Three small belt pulleys in a welding robot are open at their outer end so that the belt can be slipped on. Design the one disc that then closes that end and also keeps the pulley on its shaft.

From the pulley's end face: the shaft, 11 mm in diameter, ends 0.5 mm inside it and has an M4 thread in its centre. A button-head screw, 7.6 mm across and 2.2 mm high, goes into that thread. The pulley measures 30.7 mm over its teeth, and the back of the belt runs at 34.1 mm diameter. At the tightest of the three places a cover lies 6.8 mm from the end face.

The belt only brushes the disc; it does not lean on it. Speed is up to 4,800 rpm, in a dry, closed space. With three in each robot we need 600 a year.

To stop a belt from walking off, the disc must stand higher than the belt's back. At 36 mm diameter it rises about 1 mm above it.

It is a plain ring, laser cut from 1.52 mm 5052-H32 sheet with a 4.5 mm hole for the M4 screw. With the screw head it takes 3.7 of the 6.8 mm under the cover. Aluminium keeps the inertia low on a shaft that turns at 4,800 rpm.

The screw head is narrower than the pulley's 11 mm bore, so tightening dishes the middle of the disc a little. The end of the shaft, 0.5 mm below, limits that. The disc then presses on the edge of the bore, which holds the pulley, and its rim lifts by a few tenths of a millimetre, far too little for the belt to slip under.

The belt may touch the edge, so the discs are tumbled to take off the burr. One size serves all three places.

The model, in FreeCAD:

```python
"""Pulley washer."""

import FreeCAD as App
import Part
from FreeCAD import Vector

Z = Vector(0, 0, 1)
CLEARANCE = {3: 3.4, 4: 4.5, 5: 5.5, 6: 6.6, 8: 9, 10: 11, 12: 13.5, 16: 18}
THIN = 1.52
PULLEY_RIM = 36


def rod(axis, d, start, end, at=Vector(0, 0, 0), bore=0.0):
    base = at + axis * start
    solid = Part.makeCylinder(d / 2, end - start, base, axis)
    if bore:
        solid = solid.cut(Part.makeCylinder(bore / 2, end - start, base, axis))
    return solid


part = rod(Z, PULLEY_RIM, 0, THIN, bore=CLEARANCE[4])

result = part
Part.show(result)
```
